A ball screw drives each hip and knee of a walking exoskeleton. The part wanted here joins the screw's nut, a rail carriage and two links.

Datum: the point where the screw's line crosses the links' upper axis.
- Screw: 12 mm, passing right through. The nut comes from above, with a male M16 x 1 nose 5.5 long.
- Carriage: flat face 15 mm from the screw's line, with four M3 threads 10 mm either side of the middle, 12.5 above and 7.5 below the datum.
- Links: 4 mm thick, bored 8 mm, centred 11.7 mm either side.
- End stop: a block 13 x 18 on the screw's line meets the part 4.5 mm below the datum, with up to 5.0 kN. A rubber pad centred under the carriage's face should be squeezed from 21.3 to 22.5 mm below.
- Each link pulls or pushes with up to 2.8 kN.
- Room: 32 mm between the case's walls.
- 400 a year.

Everything crowds round the screw, so the part is milled in one piece from 42CrMo4. The body is 19 mm wide to fit between the links. The nut's thread leaves only 1.5 mm of wall at its sides, so I choose a strong steel.

The links turn on two trunnions of 7.96 mm, in one with the body. At a lever of 2.2 mm, 2.8 kN bend a trunnion at about 124 MPa.

A foot 3 mm thick lies on the carriage and takes its four screws in 3.4 mm holes. Small round reliefs in the corners beside the body let the screw heads seat flat. The foot runs down to 22.5 mm, where its end sinks into the rubber pad.

The flat underside lands on the stop. Round the 13 mm screw hole about 101 mm² bear, so 5.0 kN press with 50 MPa.

CAD program (build123d, mm):

```python
"""Yoke."""

import math
from functools import cache
from build123d import *

ADD = Mode.ADD
CUT = Mode.SUBTRACT
REAR = (1, 0, 0)
IN = (0, 1, 0)
DOWN = (0, 0, -1)
PITCH = {2.5: 0.45, 3: 0.5, 4: 0.7, 5: 0.8, 6: 1, 8: 1.25, 10: 1.5, 16: 1, 20: 1.5, 24: 1.5}
CLEAR = {2.5: 2.9, 3: 3.4, 4: 4.5, 5: 5.5, 6: 6.6, 8: 9}
LEAD_IN = 0.4
CORNER = 3.2
CRANK_HALF = 9.5
LINK_T = 4
LINK_PIN = 8
LINK_PLAY = 0.2
LINK_Y = CRANK_HALF + LINK_PLAY + LINK_T / 2
SCREW_D = 12
NUT_NOSE = 5.5
NUT_THREAD = 16
YOKE_LOW, YOKE_TOP, YOKE_SEAT, YOKE_FOOT = -4.5, 9.5, 15, 3
CARRIAGE_Z = 2.5
CARRIAGE_HOLES = [(y, CARRIAGE_Z + z) for y in (-10, 10) for z in (-10, 10)]
FOOT_ENDS = (-22.5, 17)


def shape(corners):
    """A sketch through the corners, rounded where they name a radius."""
    runs = []
    for before, here, after in zip(corners[-1:] + corners[:-1], corners, corners[1:] + corners[:1]):
        p = Vector(*here[:2])
        if len(here) == 2:
            runs.append([p])
            continue
        a, b = (Vector(*before[:2]) - p).normalized(), (Vector(*after[:2]) - p).normalized()
        half = math.acos(a.dot(b)) / 2
        reach = here[2] / math.tan(half)
        runs.append([p + a * reach, p + (a + b).normalized() * here[2] * (1 / math.sin(half) - 1), p + b * reach])
    with BuildSketch() as sketch:
        with BuildLine():
            for run, following in zip(runs, runs[1:] + runs[:1]):
                if len(run) == 3:
                    ThreePointArc(*run)
                if (following[0] - run[-1]).length > 1e-6:
                    Line(run[-1], following[0])
        make_face()
    return sketch.sketch


def box(a0, a1, b0, b1, *radius):
    return shape([(a0, b0, *radius), (a1, b0, *radius), (a1, b1, *radius), (a0, b1, *radius)])


def discs(d, *centres):
    with BuildSketch() as sketch:
        with Locations(*(centres or [(0, 0)])):
            Circle(d / 2)
    return sketch.sketch


def side(sketch, y0, y1, mode=ADD):
    """Extrudes a sketch of (x, z) from y0 to y1."""
    extrude(Plane.XZ.offset(-y0) * sketch, y1 - y0, dir=IN, mode=mode)


def on_x(x, points):
    return [(x, y, z) for y, z in points]


def drilled(mouths, way, d, depth, sink=0.0):
    """Holes from the mouths along way; sink is the diameter of a 90 degree countersink."""
    with Locations(*[Plane(p, z_dir=way) for p in mouths]):
        Cylinder(d / 2, depth, align=(Align.CENTER, Align.CENTER, Align.MIN), mode=CUT)
        if sink:
            Cone(sink / 2, d / 2, (sink - d) / 2, align=(Align.CENTER, Align.CENTER, Align.MIN), mode=CUT)


def ahead(mouths, way):
    return [Vector(p) - Vector(way) * LEAD_IN for p in mouths]


def tapped(mouths, way, thread, depth, pitch=None):
    """Blind threads, with the core hole two and a half pitches deeper."""
    pitch = pitch or PITCH[thread]
    drilled(ahead(mouths, way), way, thread - pitch, LEAD_IN + depth + 2.5 * pitch)
    drilled(ahead(mouths, way), way, thread, LEAD_IN + depth)


@cache
def make_yoke():
    """Takes the ball nut's nose (M16 x 1), rides on the carriage and carries the links on two trunnions. At full flexion it lands on the frame's anvil, under the trunnions."""
    foot, end = YOKE_SEAT - YOKE_FOOT, LINK_Y + LINK_T / 2
    with BuildPart() as yoke:
        side(shape([(-11, YOKE_LOW, 2), (foot, YOKE_LOW), (foot, YOKE_TOP), (-11, YOKE_TOP, 1)]), -CRANK_HALF, CRANK_HALF)
        side(box(foot, YOKE_SEAT, *FOOT_ENDS), -end, end)
        side(discs(LINK_PIN - 0.04), -end, end)
        chamfer(yoke.edges().filter_by(GeomType.CIRCLE).filter_by(lambda e: abs(e.center().Y) > end - 0.01), 0.3)
        side(discs(CORNER, *[(foot - CORNER / 2, z) for z in (YOKE_LOW, YOKE_TOP)]), -end, end, CUT)  # reliefs, so that the screw heads seat flat
        drilled([(0, 0, YOKE_TOP)], DOWN, SCREW_D + 1, YOKE_TOP - YOKE_LOW)
        tapped([(0, 0, YOKE_TOP)], DOWN, NUT_THREAD, NUT_NOSE + 1.6, 1)
        drilled(on_x(foot, CARRIAGE_HOLES), REAR, CLEAR[3], YOKE_FOOT)
    return yoke.part


result = make_yoke()
```
